- Keeps a truck's fork frame from swinging or lifting off the plate on which it shifts sideways, for instance when the fork tips come down on an obstacle.
- Datum: back face of the fork frame, at the height of the shift plate's lower edge.
- The shift plate is 25 mm thick. Its front is 3 mm behind the datum and its back 28 mm.
- The fork frame is 25 mm thick. Two countersunk M12 x 45 screws come through it, 36 mm apart and 12.5 mm below the datum.
- The part moves 50 mm each way along the plate at 50 mm/s, and must not drag in normal work.
- Pull on the plate's back: up to 6.3 kN.
- Comes off downward, to free the fork frame.
- Needed: 500 a year.

This is a catch, not a bearing: it runs clear of the plate and touches only when the forks are pushed up. So it needs strength and close gaps, and I choose bright C45 flat bar, blackened instead of painted so that paint doesn't fill the gaps.

The block is 70 mm wide, 40 mm deep and 38 mm high. It reaches under the plate with a gap of 0.5 mm. A lip behind the plate rises 15 mm above the block, with a gap of 0.7 mm. The step between block and lip is milled.

The lip is 11.3 mm thick. 6.3 kN at half its height makes 47 N m, which gives 32 MPa at the root.

Two M12 threads, 24 mm deep, take the 20 mm of screw that comes through the frame. They are blind, so the back stays closed. With the screws out the hook drops straight down.

The model, in CadQuery:

```python
"""Shift hook. It keeps the fork frame from lifting off the shift plate. Drawn upside down: y from the frame's back, z downward from the block's top, which lies 0.5 below the plate's lower edge."""

import cadquery as cq

FORK_FACE_RETRACTED = 1321
REACH_OUT = 70
FORK_FACE = FORK_FACE_RETRACTED + REACH_OUT
FORK_T = 40
FRAME_Y = (FORK_FACE - FORK_T - 25, FORK_FACE - FORK_T)
TILT_Y = (1298, 1323)
HOOK_PITCH = 18
HOOK_H = 38
HOOK_SCREW = 12
PITCH = {12: 1.75}

back = TILT_Y[0] - FRAME_Y[0] - 0.7
hook = (
    cq.Workplane("YZ")
    .polyline([(0, 0), (0, HOOK_H), (back - 11.3, HOOK_H), (back - 11.3, -15), (back, -15), (back, 0)])
    .close()
    .extrude(35, both=True)
)

# Blind threads from a face, drilled three pitches deeper
hook = (
    hook.faces(">Y")
    .workplane(origin=(0, 0, HOOK_SCREW))
    .pushPoints([(-HOOK_PITCH, 0), (HOOK_PITCH, 0)])
    .cboreHole(12 - PITCH[12], 12, 24, depth=24 + 3 * PITCH[12])
)

result = hook
```
